- Joins two landing skids to the belly of an underwater vehicle's hull. The same piece serves four places: 160 a year.
- Datum: the hull's axis, at the middle of the skid screws. The hull is 184 across. At the foremost of the four places its full width ends 1.5 behind the datum.
- To the hull: two upright M5 x 20 screws, 14 either side of the keel, 18 behind the datum. A hull screw between them, head 9 across, must come out with the saddle in place.
- Each skid's inner face lies 3.2 inside a plane through the axis, 29 degrees from upright. Two M5 screws square to it, 104 from the axis, 7 fore and aft. The skid's head is 40 wide.
- Either end must take two M5 ballast studs, 26 off centre and 98 below the axis.
- A 30 mm zinc disc goes underneath, on one M4.
- Worst load: 294 N upward at one skid's foot, 218 from the axis. Sea water.

The foot's load has 143 N square to the skid. It levers about the skid's top edge, 10 mm above the screws: 143 x 124 / 10 = 1.8 kN, or 0.9 kN a screw. I want deep metal threads for that, so the saddle is a solid 6061-T6 block, milled, with M5 tapped 10.9 deep.

Its top is cut to the hull's radius and its flanks to the skids' 29 degrees, so the skids bear on full faces, and so does the hull in three of the four places. At the nose the hull backs only the rear 23.5 of the saddle's length. The foot's load at the datum then pulls on the hull screws, 16.5 behind that edge, with 294 x 1.5 / 16.5 = 27 N between them. In every place the foot pulls harder sideways: it stands 106 off centre, 64 outside the saddle's top edge, and the far hull screw is 56 inside that edge. Alone, that screw would take 294 x 64 / 56 = 336 N, or 363 N with the 27 at the nose, which is still little for an M5. The underside is flat at 106 below the axis, for the zinc disc. It is 45 long: 20 ahead of the datum to back the skid's head, and 25 behind to surround the hull screws.

Those heads sink 5.6 deep, and a plain 9.5 hole between them lets the keel screw out. Both ends are tapped for studs, so one piece serves every place, turned either way. It is tumbled, anodised and painted, with the screw and anode seats masked.

The part in CadQuery (millimetres):

```python
"""Saddle."""

from math import cos, radians, sin, sqrt, tan
import cadquery as cq

HULL_R = 92
SADDLE_ANODE_X = 3
SPLAY = 29
SKID_T = 6.35
STRUT_HEAD = 40
SADDLE_SHIFT, SADDLE_LONG, SADDLE_Z, SADDLE_R, SADDLE_SCREW_Y, SADDLE_SEAT_Z = 18, 45, -106, 113, 14, -100.4
SKID_SCREW_R, SKID_SCREW_X = 104, 7
TRIM_STUD_Y = 26
TRIM_STUD_Z = -98
M4_BLIND = dict(d=3.3, depth=9.4, tap=4, tap_depth=8.3)
X = cq.Vector(1, 0, 0)
Z = cq.Vector(0, 0, 1)


def drill(body, holes):
    """Cuts drilled and tapped holes into a body."""
    for h in holes:
        r, top = h["d"] / 2, 1
        side = [(r, h["depth"]), (0, h["depth"] + r * tan(radians(31))), (0, -top),
                (h["tap"] / 2, -top), (h["tap"] / 2, h["tap_depth"]), (r, h["tap_depth"])]
        tool = cq.Workplane("XZ").polyline(side).close().revolve(360, (0, 0, 0), (0, 1, 0))
        place = cq.Location(cq.Plane(origin=h["at"], normal=h["along"]))
        body = body.cut(cq.Workplane(obj=tool.val().moved(place)))
    return body


def skid_face(side, r, x=0, out=-1):
    """A point on a skid's inner (-1) or outer (1) face, and the outward direction there."""
    down = cq.Vector(0, side * sin(radians(SPLAY)), -cos(radians(SPLAY)))
    normal = cq.Vector(0, side * cos(radians(SPLAY)), sin(radians(SPLAY)))
    return X * x + down * r + normal * (out * SKID_T / 2), normal


SADDLE_TO = STRUT_HEAD / 2
SADDLE_FROM = SADDLE_TO - SADDLE_LONG
SADDLE_SPOTS = [skid_face(side, SKID_SCREW_R, x) for side in (1, -1) for x in (SKID_SCREW_X, -SKID_SCREW_X)]
STUD_DEEP = 10
SADDLE_HOLES = (
    [dict(at=at, along=normal * -1, d=4.2, depth=12.2, tap=5, tap_depth=10.9) for at, normal in SADDLE_SPOTS]
    + [dict(at=(SADDLE_ANODE_X, 0, SADDLE_Z), along=Z, **M4_BLIND)]
    + [dict(at=(x, side * TRIM_STUD_Y, TRIM_STUD_Z), along=X * way,
            d=4.2, depth=STUD_DEEP + 2.5, tap=5, tap_depth=STUD_DEEP + 1.2)
       for x, way in ((SADDLE_FROM, 1), (SADDLE_TO, -1)) for side in (1, -1)]
)
SADDLE_HOLE_D, SADDLE_HEAD_D = 5.5, 9.5

top, normal = skid_face(1, sqrt(HULL_R ** 2 - SKID_T ** 2 / 4))
toe = skid_face(1, SADDLE_R)[0]
heel = toe - normal * ((toe.z - SADDLE_Z) / normal.z)
port = [(p.y, p.z) for p in (top, toe, heel)]

saddle = (
    cq.Workplane("YZ", origin=(SADDLE_FROM, 0, 0))
    .polyline(port + [(-y, z) for y, z in port[::-1]])
    .threePointArc((0, -HULL_R), port[0])
    .close()
    .extrude(SADDLE_LONG)
    .faces("<Z").workplane(origin=(-SADDLE_SHIFT, 0, SADDLE_Z))
    .pushPoints([(0, SADDLE_SCREW_Y), (0, -SADDLE_SCREW_Y)])
    .cboreHole(SADDLE_HOLE_D, SADDLE_HEAD_D, SADDLE_SEAT_Z - SADDLE_Z)
    # the joint screw at the keel comes out through here
    .faces("<Z").workplane(origin=(-SADDLE_SHIFT, 0, SADDLE_Z))
    .hole(SADDLE_HEAD_D)
)

result = drill(saddle, SADDLE_HOLES)
```
